An underwater robot's tether is lashed to an upright plate, and this bar holds the plate between two clamps. The clamps' inner faces are 82 mm apart, each with a 9 mm hole for an M8 screw; the line through those holes is the datum. The plate is 50 mm wide and 6 mm thick, and its near face lies 12.5 mm behind the datum. Two 6.6 mm holes in it, 26 mm apart, lie level with the datum. A snagged tether pulls the plate rearward with 1100 N at 64 mm above the datum, and the plate's foot is held 50 mm below. A 25 mm tube runs parallel to the datum, with its axis 22 mm ahead and 19 mm below. Ten a year, used in fresh water.

The lever comes first. The foot pulls back with 1100 × 64/50 = 1.41 kN, so the bar holds 2.51 kN, half at each of the plate's two screws.

The tube's surface is 16.6 mm from the datum, which leaves room for a 30 mm round bar with 1.6 mm to spare. It is 304, turned to 82 mm long, with an M8 thread 16 mm deep in each end. Being round, it can be turned until it lies flat against the plate before the end screws are tightened.

A flat is milled 12.5 mm from the axis and 51 mm long. It gives the plate a seat, and its shoulders clear the plate by 0.5 mm at each edge. The plate's two screws keep it from sliding sideways: their 6.6 mm holes leave 0.3 mm each way, so it never reaches the shoulders. Two M6 threads, 14 mm deep, take the plate's screws.

Between its ends the bar bends with 1254 N × 28 mm = 35 N m. With flat and screw hole taken off, about 2040 mm³ is left, so the stress is 17 MPa.

The model, in OpenSCAD:

```openscad
// Mast bar. The datum is the z axis, with z = 0 midway between the clamps; x points rearward and y up.

$fn = 96;

SIDES = [1, -1];  // left, right
CLAMP_X = 52;
CLAMP_W = 22;
MAST_BAR_D = 30;
MAST_W = 50;
MAST_FLAT = 12.5;
THREAD_PITCH = [[6, 1], [8, 1.25]];  // diameter, pitch

MAST_BAR_L = 2 * CLAMP_X - CLAMP_W;
MAST_BAR_CHAMFER = 1;
MAST_SCREW_X = 13;

eps = 0.01;

function pitch(d) = lookup(d, THREAD_PITCH);

// A hole down from z = 0.
module drilled(d, depth) {
    translate([0, 0, -depth])
        cylinder(d = d, h = depth + eps);
}

// A blind thread, drilled three pitches deeper.
module tapped(d, depth) {
    drilled(d, depth);
    drilled(round(10 * (d - pitch(d) + 0.01)) / 10, depth + 3 * pitch(d));
}

module turned_bar(d, l, chamfer) {
    rotate_extrude()
        polygon([
            [0, -l / 2],
            [d / 2 - chamfer, -l / 2],
            [d / 2, -l / 2 + chamfer],
            [d / 2, l / 2 - chamfer],
            [d / 2 - chamfer, l / 2],
            [0, l / 2]
        ]);
}

module mast_bar() {
    difference() {
        turned_bar(MAST_BAR_D, MAST_BAR_L, MAST_BAR_CHAMFER);

        for (flip = [0, 180])
            rotate([flip, 0, 0])
                translate([0, 0, MAST_BAR_L / 2])
                    tapped(8, 16);

        translate([MAST_FLAT, -MAST_BAR_D / 2, -(MAST_W + 1) / 2])
            cube([10, MAST_BAR_D, MAST_W + 1]);

        for (s = SIDES)
            translate([MAST_FLAT, 0, s * MAST_SCREW_X])
                rotate([0, 90, 0])
                    tapped(6, 14);
    }
}

mast_bar();
```
